The charging dock of a floor robot sends two infrared beams into the room from its head. This part is the head: it covers the electronics, and the beams must pass through its front.

Datum: middle of the dock's width, front edge y = 0, floor z = 0.
- The tower below ends at z = 73. Its outline is 186 mm wide and 55 mm deep, with corners cut off by 7 mm.
- Two seats for 2.9 mm screws from below: (±69, 31), z = 68.
- The circuit board, 76 x 26 x 1.6 mm, is centred at (0, 38) with its underside at z = 74. It hangs from this part by 2.2 mm screws at x = ±33.
- The two infrared diodes lie at (±3, 27.5). A partition in front of the board keeps their beams apart. It runs from y = 2.5 to 24.6 and reaches up to z = 84.

The dock may be 100 mm high. People will pick it up by its head. It should look glossy black and show nothing inside. 50,000 a year.

Infrared must get out and eyes must not see in. A dark, infrared-passing polycarbonate does both over the whole part, so no separate window is needed. It is also tough enough for a piece that people grab.

It is a moulded hood, 17 mm high, with walls of 2 mm. The top ends at z = 90 and its inside at 88, which clears the partition by 4 mm. The outer top edge is bevelled and rounded. A shallow notch, 0.8 mm deep, lies in the rear edge.

Two posts of 6.4 mm run down to the tower's seats at z = 68. Screws come up from below, so none show. Two thinner posts end at z = 75.6, on the board's upper face, and the board is screwed to them before the head goes on. All posts hang from the top and are cored. Cores that end at its inside are not enough to keep sink marks off the glossy face: at their roots the posts' walls are 2.2 and 1.6 mm thick, and under a top of 2 mm they should be no more than 1.2 mm. So the inside of the top has a groove 0.6 mm deep and 1.5 mm wide round each post's foot, and the cores reach 0.6 mm into the top, which leaves 1.4 mm there. The thickest spot thus falls from 2.6 to 2.3 mm, close to the 2.2 mm that a 1.2 mm wall would give.

The gate is at the back of the rim, toward the room's wall.

The part in build123d (millimetres):

```python
"""Dock cap."""

from build123d import *

WALL = 2.0
DRAFT, DEEP_DRAFT, PIN_DRAFT = 1.0, 0.6, 0.7
BOSS = 6.0
PILOT = 2.3
SMALL_BOSS = 4.6
SMALL_PILOT = 1.75
PCB = 1.6
DOCK_W, DOCK_L, DOCK_H, DOCK_CORNER, DOCK_SEAM = 186, 55, 90, 7, 73
DOCK_NOTCH = (40, 10)  # in the rear edge of its top: place and width
DOCK_PIPE = (69, 31)
DOCK_PIPE_Z = 68
DOCK_BOARD_AT = (0, 38, 74)
DOCK_BOARD_HOLE = 33
GROOVE_DEPTH, GROOVE_W = 0.6, 1.5  # round the posts' feet, against sink marks on the top


def both(points):
    """The points on the right, then their mirror images on the left."""
    return [(side * x, y) for side in (1, -1) for x, y in points]


def discs(points, d):
    with BuildSketch() as sketch:
        with Locations(*points):
            Circle(d / 2)
    return sketch.sketch


def oblongs(points, width, length, r=0):
    with BuildSketch() as sketch:
        with Locations(*points):
            RectangleRounded(width, length, r) if r else Rectangle(width, length)
    return sketch.sketch


def polygon(points, r=0, grow=0):
    clockwise = sum(a[0] * b[1] - a[1] * b[0] for a, b in zip(points, [*points[1:], points[0]])) < 0
    with BuildSketch() as sketch:
        Polygon(*(points[::-1] if clockwise else points), align=None)
        if grow:
            offset(amount=grow, kind=Kind.INTERSECTION)
        if r:
            fillet(sketch.vertices(), r)
    return sketch.sketch


def drafted(outline, z0, z1, draft=DRAFT):
    """The outline, true at z0, narrowing by the draft toward z1."""
    faces = [face if face.normal_at().Z > 0 else -face for face in outline.faces()]
    solids = extrude(faces, amount=abs(z1 - z0), taper=draft, mode=Mode.PRIVATE).solids()
    return [Pos(0, 0, z0) * (solid if solid.center().Z * (z1 - z0) > 0 else solid.mirror(Plane.XY)) for solid in solids]


def pad(outline, z0, z1, draft=DRAFT):
    add(drafted(outline, z0, z1, draft))


def pocket(outline, z0, z1, draft=DRAFT):
    add(drafted(outline, z0, z1, draft), mode=Mode.SUBTRACT)


def pilot_holes(points, d, mouth, floor):
    """Cored holes for tapping screws, true to size where the thread grips."""
    return drafted(discs(points, d + 0.1), mouth, floor, PIN_DRAFT)


def pilots(points, d, mouth, floor):
    add(pilot_holes(points, d, mouth, floor), mode=Mode.SUBTRACT)


def dock_outline(front, depth=0.0, narrow=0.0):
    x, y0, y1, c = DOCK_W / 2 - depth - narrow, front + depth, DOCK_L - depth - narrow, DOCK_CORNER - depth * 0.6
    return polygon([(x - c, y0), (x, y0 + c), (x, y1 - c), (x - c, y1), (c - x, y1), (-x, y1 - c), (-x, y0 + c), (c - x, y0)])


pipes, board_posts = both([DOCK_PIPE]), both([(DOCK_BOARD_HOLE, DOCK_BOARD_AT[1])])
with BuildPart() as cap:
    pad(dock_outline(0), DOCK_SEAM, DOCK_H)
    chamfer(cap.edges().group_by(Axis.Z)[-1], 3.5)
    fillet(cap.edges().group_by(Axis.Z)[-1], 4)
    with BuildPart(mode=Mode.SUBTRACT) as room:
        pad(dock_outline(0, WALL), DOCK_SEAM, DOCK_H - WALL)
        chamfer(room.edges().group_by(Axis.Z)[-1], 2.6)
    pocket(oblongs([(DOCK_NOTCH[0], DOCK_L - 3)], DOCK_NOTCH[1], 12, 4), DOCK_H, DOCK_H - 0.8)
    # posts to the tower and for the board; each stands in a groove, and its core reaches as deep
    foot = DOCK_H - WALL + GROOVE_DEPTH
    pocket(discs(pipes, BOSS + 0.4 + 2 * GROOVE_W), DOCK_H - WALL, foot)
    pocket(discs(board_posts, SMALL_BOSS + 0.2 + 2 * GROOVE_W), DOCK_H - WALL, foot)
    pad(discs(pipes, BOSS + 0.4), foot, DOCK_PIPE_Z, DEEP_DRAFT)
    pilots(pipes, PILOT, DOCK_PIPE_Z, foot)
    pad(discs(board_posts, SMALL_BOSS + 0.2), foot, DOCK_BOARD_AT[2] + PCB, DEEP_DRAFT)
    pilots(board_posts, SMALL_PILOT, DOCK_BOARD_AT[2] + PCB, foot)

result = cap.part
```
